Design the long side member of a small spraying vehicle's welded frame; 600 are needed a year. Measured from its front end, it meets the nose plate at 0 and the tail plate at 829 mm, where the tail plate closes its end and the nose plate covers all but the lowest 10 mm. Cross members 30 wide and 40 high are welded to its inner face, centred at 301 and 575. Plates that carry the wheels are welded to its outer face, with the axles at 196 and 680. A control drawer slides past the front part, so stay within 45 mm of the outer face. With a full tank the member carries up to 800 N midway between the axles, and it lives in rain, wash water and spray chemicals.

The job is a straight beam with flat faces to weld to, so I saw it from S235 box tube, 30 wide, 40 high and 2 thick. It is 829 mm long and fits between the two end plates. The 40 mm height matches the cross members, so top and bottom come out flush.

Over the 484 mm between axles, 800 N in the middle gives 800 × 484 / 4 = 97 N m. The section modulus is about 2,800 mm³, so the stress is about 34 MPa. That leaves ample room for jolts and for the welds.

Against the chemicals the finished frame is hot-dip galvanised, inside as well as out. Since the end plates leave the tube little or no opening, the lower wall has a 10 mm hole 15 mm from each end, where zinc and air can pass.

CAD program (CadQuery, mm):

```python
"""Rail. It lies along x about its middle, so its front end, the brief's 0, is at x = -414.5; the lower wall faces -z."""

import cadquery as cq

SIDES = (-1, 1)
RAIL_W, RAIL_H, RAIL_WALL, RAIL_R = 30, 40, 2, 3
NOSE_Y = -442
NOSE_T = 4
TAIL_Y = 391
RAIL_LENGTH = TAIL_Y - NOSE_Y - NOSE_T
VENT_D, VENT_IN = 10, 15  # for the zinc bath

length = RAIL_LENGTH

bore = (
    cq.Workplane("XY")
    .box(length, RAIL_W - 2 * RAIL_WALL, RAIL_H - 2 * RAIL_WALL)
    .edges("|X")
    .fillet(RAIL_R - RAIL_WALL)
)
vents = (
    cq.Workplane("XY", origin=(0, 0, -RAIL_H / 2))
    .pushPoints([(s * (length / 2 - VENT_IN), 0) for s in SIDES])
    .circle(VENT_D / 2)
    .extrude(RAIL_H / 2)
)

result = (
    cq.Workplane("XY")
    .box(length, RAIL_W, RAIL_H)
    .edges("|X")
    .fillet(RAIL_R)
    .cut(bore)
    .cut(vents)
)
```
